This gear sits between sun and ring in a mower's wheel drive. Three of them stand on fixed pins, 120 degrees apart and 21 mm from the centre. The drive's ratio is 20.

Heights start at the tip of the carrier's boss round each pin; the carrier's face is 1 mm lower:
- Sun: steel, 12 teeth, module 0.7, shift +0.3, from −0.5 to 5.5 mm.
- Ring: glass-filled PBT, 75 inner teeth, module 0.7, shift +0.3, with moulding draft, from 5.5 to 16 mm. It slides on from above.
- Pin: 3.99 mm across. A plate closes the space at 15.5 mm.
- Bought bearings: a ball bearing 4 × 8 × 3 mm at the bottom and a bush 4 × 5.5 × 6 mm at the top.
- For timing, the carrier has a 2 mm hole 9 mm outside each pin.

The ring loads each gear with up to 76 N at about 200 rpm. 360,000 a year.

The centre distance settles the teeth: 48 toward the sun and 15 toward the ring, which gives 48/12 × 75/15 = 20. Both are moulded as one piece in acetal, so their phase is the same in every part, and it runs quietly on steel with little grease.

The large gear has a shift of −0.3, which cancels the sun's and keeps 21 mm. The pinion has +0.3, so its 15 teeth aren't undercut. It meshes over about 9 mm, and the peak root stress is 76 / (9 × 0.7 × 0.36) = 34 MPa. Its teeth taper with the ring's draft, and the last 0.6 mm is a lead-in.

The seats are 7.92 and 5.44 mm across, a light press for bearing and bush. Between them the bore stays clear of the pin. A ring-shaped recess, 2.5 mm deep, keeps the gear's body from sinking. A 2.1 mm hole, 9 mm from the axis, takes a pin into the carrier while the gear goes on.

The model, in build123d:

```python
"""Planet. The tip of the carrier's boss, from which the heights start, lies at z = 33 here."""

import functools
import math
from build123d import *

MODULE = 0.7
PLANET_TEETH = 48
PINION_TEETH = 15
SHIFT = 0.3
GEAR_Z = 33
PINION_Z = 38
PLATE_Z = 48.5
PINION_END, TOOTH_LEAD, TIMING_R, TIMING_D = PLATE_Z - 0.3, 0.6, 9, 2
PLANET_BEARING, PLANET_BUSH = (4, 8, 3), (4, 5.5, 6)  # bore, outside and width; the bearing is an MR84
PLANET_NECK_Z = GEAR_Z + PLANET_BEARING[2] + 0.4
PLASTIC_FIT = 0.04
FRONT = Plane.XZ  # sketches in (x, z), along -y
CUT = Mode.SUBTRACT


def polar(r, degrees, about=(0, 0)):
    return (about[0] + r * math.cos(math.radians(degrees)), about[1] + r * math.sin(math.radians(degrees)))


def edges_of(corners, closed=True):
    """Lines and arcs through corners (x, y) or (x, y, radius)."""
    spots, n, runs = [Vector(c[0], c[1]) for c in corners], len(corners), []
    for k, c in enumerate(corners):
        p, r = spots[k], c[2] if len(c) > 2 and (closed or 0 < k < n - 1) else 0
        if not r:
            runs.append([p])
            continue
        a, b = (spots[k - 1] - p).normalized(), (spots[(k + 1) % n] - p).normalized()
        half = math.acos(a.dot(b)) / 2
        runs.append([p + a * (r / math.tan(half)), p + (a + b).normalized() * (r / math.sin(half) - r), p + b * (r / math.tan(half))])
    edges = []
    for k, run in enumerate(runs):
        edges += [Edge.make_three_point_arc(*run)] if len(run) > 1 else []
        edges += [Edge.make_line(run[-1], runs[(k + 1) % n][0])] if closed or k < n - 1 else []
    return edges


def sketch(corners, z=0, on=Plane.XY):
    face = Face(Wire(edges_of(corners)))
    return (face if face.normal_at().Z > 0 else -face).moved(on.offset(z).location)


def profile(corners, about=(0, 0)):
    """A sketch in (radius, z), to revolve about an upright axis."""
    return sketch([(about[0] + c[0], *c[1:]) for c in corners], -about[1], FRONT)


def bosses(spots, d, root, tip, draft=1, on=Plane.XY, mode=Mode.ADD):
    """Round bosses, d across at the tip and wider at the root."""
    wide = d / 2 + abs(tip - root) * math.tan(math.radians(draft))
    places = [Plane(on.from_local_coords((*s, root)), x_dir=on.x_dir, z_dir=on.z_dir * math.copysign(1, tip - root)) for s in spots]
    add([Solid.make_cone(wide, d / 2, abs(tip - root), p) if draft else Solid.make_cylinder(d / 2, abs(tip - root), p) for p in places], mode=mode)


def holes(spots, d, mouth, floor, draft=0, on=Plane.XY):
    """Holes, d across at the floor and wider at the mouth."""
    bosses(spots, d, mouth, floor, draft, on, CUT)


def gear(module, teeth, shift=0, backlash=0.08, tip=1.0, root=1.25, z=0):
    """Involute teeth at 20 degrees, one of them on +x."""
    pitch, alpha = module * teeth / 2, math.radians(20)
    base, outer, inner = pitch * math.cos(alpha), pitch + module * (tip + shift), pitch - module * (root - shift)
    involute = lambda a: math.tan(a) - a
    half = lambda r: math.degrees((module * (math.pi / 2 + 2 * shift * math.tan(alpha)) - backlash) / (2 * pitch) + involute(alpha) - involute(math.acos(base / max(r, base))))
    start, edges = max(base, inner), []
    for k in range(teeth):
        p = lambda r, way, turn=0: Vector(*polar(r, 360 * (k + turn) / teeth + way * half(r)))
        for way in (-1, 1):
            edges.append(Edge.make_three_point_arc(p(start, way), p((start * 0.6 + outer * 0.4), way), p(outer, way)))
            edges += [Edge.make_line(p(inner, way), p(start, way))] if inner < base else []
        edges += [Edge.make_line(p(outer, -1), p(outer, 1)), Edge.make_line(p(inner, 1), p(inner, -1, 1))]
    face = Face(Wire(edges))
    return (face if face.normal_at().Z > 0 else -face).moved(Location((0, 0, z)))


@functools.cache
def make_planet():
    """It runs on a ball bearing under its gear and on a bush under its pinion, whose draft matches the ring's and whose teeth end in a lead-in."""
    (_, seat, width), (_, bush, length) = PLANET_BEARING, PLANET_BUSH
    with BuildPart() as planet:
        extrude(gear(MODULE, PLANET_TEETH, -SHIFT, 0.12, z=GEAR_Z).rotate(Axis.Z, 180 / PLANET_TEETH), PINION_Z - GEAR_Z)
        loft([gear(MODULE, PINION_TEETH, SHIFT, *form) for form in ((0, 1, 1.2, PINION_Z), (0.21, 0.85, 1.35, PINION_END - TOOTH_LEAD), (0.55, 0.3, 1.4, PINION_END))], ruled=True)
        revolve(profile([(6.9, GEAR_Z), (13.6, GEAR_Z), (13.4, GEAR_Z + 2.5), (7.1, GEAR_Z + 2.5)]), Axis.Z, mode=CUT)
        holes([(0, 0)], seat - 2 * PLASTIC_FIT, GEAR_Z, GEAR_Z + width)
        holes([(0, 0)], 5.8, GEAR_Z, PLANET_NECK_Z)
        holes([(0, 0)], 4.4, PINION_END, PLANET_NECK_Z, 1)
        holes([(0, 0)], bush - 0.06, PINION_END, PINION_END - length)
        holes([(TIMING_R, 0)], TIMING_D + 0.1, PINION_Z, GEAR_Z)  # a pin through it into the carrier times the gear as it goes on
    return planet.part


result = make_planet()
```
